The left front motor of a quadcopter sits in a round pod at the end of its arm. This piece closes the pod from below and stands the craft on the ground. Origin: the centre of the pod's rim, z up along the motor axis, x outward along the arm; the axis is canted by −2.5° about x, so that its upper end leans toward +y.

- Pod: underside at z −7.5, radius 11.9 mm. Two M2 × 6 screws come from below at y ±8 and clamp pod and motor too.
- A lamp board, 7.6 × 9 mm, hangs under the pod; its light must get out.
- A Wi-Fi antenna strip stands upright inside: 0.8 thick, 41.5 long, 10.5 wide at the top and 8.1 at the bottom. Its coax leaves upward.
- Ground: a rubber pad, 9.4 × 6.6 mm, whose top is 60.2 mm below the rim.

A hand may press the motor down with 30 N. Dry outdoor use.

Light and radio waves both have to pass, which rules out metal and carbon-filled plastic. White PC passes both and is tough; how brightly it glows is to be tested. It is moulded as one hollow piece, open at the top.

A shallow bowl with a 1.2 mm wall covers lamp and wires. Below it runs a shaft, 13 × 10 mm with 1.5 mm walls, which narrows by 1.7° a side so that the core draws and the strip slides in freely. Slots 1 mm wide in its inner walls guide the strip's edges, and their lower ends stop it; it has 0.05 mm to spare on each side, so glue holds it there. The foot is closed by a 1.8 mm floor.

The shaft leans 12.5° toward the body, which puts the foot 10 mm inboard of its top. At 30 N that bends it by 300 N mm, about 2 MPa. Notches let the screws come in along their own axes; 1.2 mm of plastic remains under the heads.

CAD program (CadQuery, mm):

```python
"""Left leg."""

import math
import cadquery as cq

SEAM = 49
PAD_T = 1
CLEAR_D = 2.3
WELL_D = 4.3
STRIP_T = 0.8
POD_BOTTOM_R = 11.9
POD_H = 7.5
FRONT_HINGE, FRONT_HEADING, FRONT_L, FRONT_CRANK = (31.5, -55.5), -25.8, 116.2, 7.3
FRONT_RIM = 12.2
FRONT_CANT = -2.5
LEG_W, LEG_D, LEG_R, LEG_TAPER, LEG_TOP, LEG_LEAN, LEG_TWIST = 13, 10, 3, 1.7, (1.9, 0, -15), (2, 12.5), 18
LEG_WALL, ANTENNA_SPAN = 1.5, (-1, -42.5)
LEG_BOWL = [(10.3, -6), (7.6, -9.5)]
MOTOR_HOLES = (12, 16)


def tan(degrees):
    return math.tan(math.radians(degrees))


def turn(x=0, y=0, z=0):
    origin = (0, 0, 0)
    return cq.Location(origin, (1, 0, 0), x) * cq.Location(origin, (0, 1, 0), y) * cq.Location(origin, (0, 0, 1), z)


def placed(place, body):
    return cq.Workplane(obj=body.val().moved(place))


def below(z):
    return cq.Workplane("XY").box(800, 800, 400, centered=(True, True, False)).translate((0, 0, z - 400))


def at(place, x=0, y=0, z=0):
    return (place * cq.Location((x, y, z))).toTuple()[0]


FRONT = cq.Location((*FRONT_HINGE, SEAM)) * turn(z=FRONT_HEADING)
FRONT_POD = cq.Location((FRONT_L, -FRONT_CRANK, FRONT_RIM))
FRONT_MOTOR = FRONT_POD * turn(x=FRONT_CANT)
LEG = cq.Location(LEG_TOP) * turn(*LEG_LEAN, LEG_TWIST)


def whole(half):
    return half + [(-x, y) for x, y in reversed(half)]


def antenna_half_width(z):
    return LEG_W / 2 - LEG_WALL + 0.3 + z * tan(LEG_TAPER)


def motor_holes():
    along, across = (v / 2 for v in MOTOR_HOLES)
    return [(along, 0), (-along, 0), (0, across), (0, -across)]


def rounded_rect(width, depth, radius):
    return cq.Sketch().rect(width, depth).vertices().fillet(radius)


def bowl(rows, inset=0.0):
    """What closes a pod from below, in the motor's frame."""
    outline = cq.Wire.makePolygon(
        whole([*rows[::-1], (POD_BOTTOM_R, 0), (POD_BOTTOM_R + 1, 3.5)]), close=True
    )
    if inset:
        outline = outline.offset2D(-inset, "intersection")[0]
    section = (
        cq.Sketch()
        .face(outline)
        .vertices(cq.selectors.BoxSelector((-20, -20, -1), (20, -1, 1)))
        .fillet(max(1.6 - inset, 0.5))
        .reset()
        .push([(10, -10)])
        .rect(20, 20, mode="i")
        .reset()
    )
    return cq.Workplane("XZ", origin=(0, 0, -POD_H)).placeSketch(section).revolve(360, (0, 0, 0), (0, 1, 0))


CAP_SEAT = -POD_H - 1.2  # under the heads of the cap screws


def leg_shaft(inset, z0, z1):
    grow = z0 * tan(LEG_TAPER) - inset
    return (
        cq.Workplane("XY", origin=(0, 0, z0))
        .placeSketch(rounded_rect(LEG_W + 2 * grow, LEG_D + 2 * grow, max(LEG_R + grow, 2)))
        .extrude(z1 - z0, taper=LEG_TAPER)
    )


def under_foot(height):
    return placed((FRONT * FRONT_MOTOR * LEG).inverse, below(PAD_T + height))


def leg_room(wall=LEG_WALL):
    shaft = leg_shaft(wall, 5, -55).cut(under_foot(1.2 * wall))
    return placed(LEG.inverse, bowl(LEG_BOWL, 0.8 * wall)).union(shaft)


def leg_wells(wall=0.0, top=CAP_SEAT):
    """Notches for the cap screws, drawn along the leg and wide enough for the screws to come in along their own axes; with a wall, their bosses."""
    section = rounded_rect(WELL_D + 1.9 + 2 * wall, WELL_D + 6.2 + 2 * wall, WELL_D / 2 + wall)
    wells = cq.Workplane("XY")
    for x, y in motor_holes()[2:]:
        seat_x, seat_y, seat_z = at(LEG.inverse, x, y, CAP_SEAT)
        place = (
            cq.Location((seat_x, seat_y, seat_z - 9))
            * turn(z=-LEG_TWIST)
            * cq.Location((0.8, math.copysign(3, y) - 0.1, 0))
        )
        well = cq.Workplane("XY").placeSketch(section).extrude(13, taper=0.6)
        wells = wells.union(placed(place, well))
    return wells.intersect(placed(LEG.inverse, below(top)))


def make_left_leg():
    """Built along its own axis, which leans toward the body. The origin is LEG_TOP, (1.9, 0, -15) from the centre of the pod's rim; the leg is turned 18 degrees about its axis."""
    back = LEG.inverse
    shaft = leg_shaft(0, 5, -55).intersect(placed(back, below(0.8 - POD_H + LEG_BOWL[0][1])))
    leg = placed(back, bowl(LEG_BOWL)).union(shaft)
    leg = leg.cut(under_foot(0)).cut(leg_room())
    leg = leg.union(leg_wells(1.25, -POD_H).intersect(placed(back, bowl(LEG_BOWL, 0.4))))
    leg = leg.cut(leg_wells())
    for x, y in motor_holes()[2:]:
        hole = cq.Workplane("XY", origin=at(back, x, y, CAP_SEAT + 0.6)).circle(CLEAR_D / 2 + 0.1)
        leg = leg.cut(hole.extrude(1.5, both=True))
    slots = (  # slots for the antenna strip
        cq.Workplane("XZ")
        .polyline(whole([(antenna_half_width(z) + 0.05, z) for z in (ANTENNA_SPAN[1], 5.5)]))
        .close()
        .extrude(STRIP_T / 2 + 0.1, both=True)
    )
    return leg.cut(slots)


result = make_left_leg()
```
